The view of a toy quadcopter's camera is set by a finger on a small head that holds the lens module: a body 4.5 mm square and 2.6 deep, with a lens 3.6 mm in diameter and 2.4 long in front and a flat cable behind. From the tilt axis, the case offers 3.2 mm bearings in cheeks from 4.8 to 6.0 mm either side of the middle, a rubber ring of 3 mm bore and 1 mm cord at each cheek, a stop 3.77 mm above the axis and 3.4 to 4.6 ahead of it for the level position, and an edge 3.9 mm below and 1.45 behind it that must stop the head at 45 degrees down. Friction is about 3 mN m; 120,000 are needed a year.

Both stops work on flat faces, so the head is a block 7.6 mm high. Its top meets the upper stop when level, and its underside meets the lower edge at 45 degrees. It is 8 mm wide, which leaves 0.8 mm at each cheek to squeeze the 1 mm rings.

The trunnions are 3 mm thick and reach ±6.3 mm, right through the cheeks, with chamfered ends so that the rings slip on.

A pocket of 4.54 mm square, open to the rear, takes the module with 0.04 mm of play for glue. Its floor lies 2.8 mm ahead of the axis. The lens looks out through a 3.8 mm hole and ends 0.3 mm behind the front face, so a knock meets plastic first. The back is rounded about the axis and cut off 1.8 mm behind it, which leaves room for the cable.

ABS is injection moulded along the lens's axis, with the parting through the trunnions.

CAD program (CadQuery, mm):

```python
"""Lens head."""

import math

import cadquery as cq

FINE_DRAFT = 0.6  # degrees, on the block and in the pocket
HEAD_R, HEAD_WIDE, HEAD_NOSE, TRUNNION_D, TRUNNION_END = 3.8, 8, 5.5, 3, 6.3
SENSOR = (2.6, 4.5, 4.5)
SENSOR_X = -2.8
LENS_D = 3.6

slope = math.tan(math.radians(FINE_DRAFT))

nose_in = 2 * HEAD_NOSE * slope
block = (
    cq.Workplane("YZ", origin=(-HEAD_NOSE, 0, 0))
    .rect(HEAD_WIDE - nose_in, 2 * HEAD_R - nose_in)
    .workplane(offset=HEAD_NOSE)
    .rect(HEAD_WIDE, 2 * HEAD_R)
    .loft(ruled=True)
)
front = (
    cq.Workplane("XZ")
    .circle(HEAD_R)
    .extrude(HEAD_WIDE / 2, both=True)
    .intersect(
        cq.Workplane("XY").box(
            HEAD_R - 2, 2 * HEAD_WIDE, 3 * HEAD_R, centered=(False, True, True)
        )
    )
)
trunnions = (
    cq.Workplane("XZ")
    .circle(TRUNNION_D / 2)
    .extrude(TRUNNION_END, both=True)
    .faces("<Y or >Y")
    .edges()
    .chamfer(0.3)
)

pocket_out = 2 * (2 * HEAD_R) * slope
pocket = (
    cq.Workplane("YZ", origin=(SENSOR_X, 0, 0))
    .rect(SENSOR[1] + 0.04, SENSOR[2] + 0.04)
    .workplane(offset=2 * HEAD_R)
    .rect(SENSOR[1] + 0.04 + pocket_out, SENSOR[2] + 0.04 + pocket_out)
    .loft(ruled=True)
)
lens_hole = cq.Workplane("YZ").circle(LENS_D / 2 + 0.1).extrude(2 * HEAD_NOSE, both=True)

head = block.union(front).union(trunnions).cut(pocket).cut(lens_hole)

result = head
```
